An electric actuator swings on a 10 mm pin between two steel plates that are 76 mm apart. Its eye is 20 mm wide and must stay in the middle, or the actuator will rub on other parts. Fill the space on each side of the eye. The actuator's gear housing is wider than the eye and begins 12 mm from the pin's axis. It turns only about 0.6 degrees, and back, at each stroke. There is no thrust along the pin beyond the actuator's own weight when the cart is jolted. Nobody will grease this place, and dust gets in. The pieces are dropped in from above before the pin is driven through. 48 a year.

On each side there are (76 - 20) / 2 = 28 mm to fill. I make the sleeve 27.5 mm long, so the eye can float by half a millimetre each way but never binds between the plates.

It rubs dry against a turning eye, so acetal is the natural choice: it slides on metal without grease and does not rattle. The load is next to nothing.

The outside is 16 mm. That keeps it 4 mm clear of the gear housing and gives the eye a broad enough face. A bore of 10.5 mm lets the pin pass freely while it is driven in, and the wall is still 2.75 mm.

Turned from rod and parted off, with 0.5 mm chamfers at the edges and mouths, it takes a minute or so each. A mould would never pay for a few dozen.

The part in OpenSCAD (millimetres):

```openscad
// Actuator spacer.

$fn = 96;

CHEEK_GAP = 76;
ACTUATOR_PIN = 10;
ACTUATOR_EYE = 20;

// A turned sleeve, with a lead-in at each end and each mouth.
module sleeve(d, length, bore, lead) {
    rotate_extrude()
        polygon([
            [d / 2 - lead, 0],
            [d / 2, lead],
            [d / 2, length - lead],
            [d / 2 - lead, length],
            [bore / 2 + lead, length],
            [bore / 2, length - lead],
            [bore / 2, lead],
            [bore / 2 + lead, 0]
        ]);
}

sleeve(d = 16, length = (CHEEK_GAP - ACTUATOR_EYE) / 2 - 0.5, bore = ACTUATOR_PIN + 0.5, lead = 0.5);
```
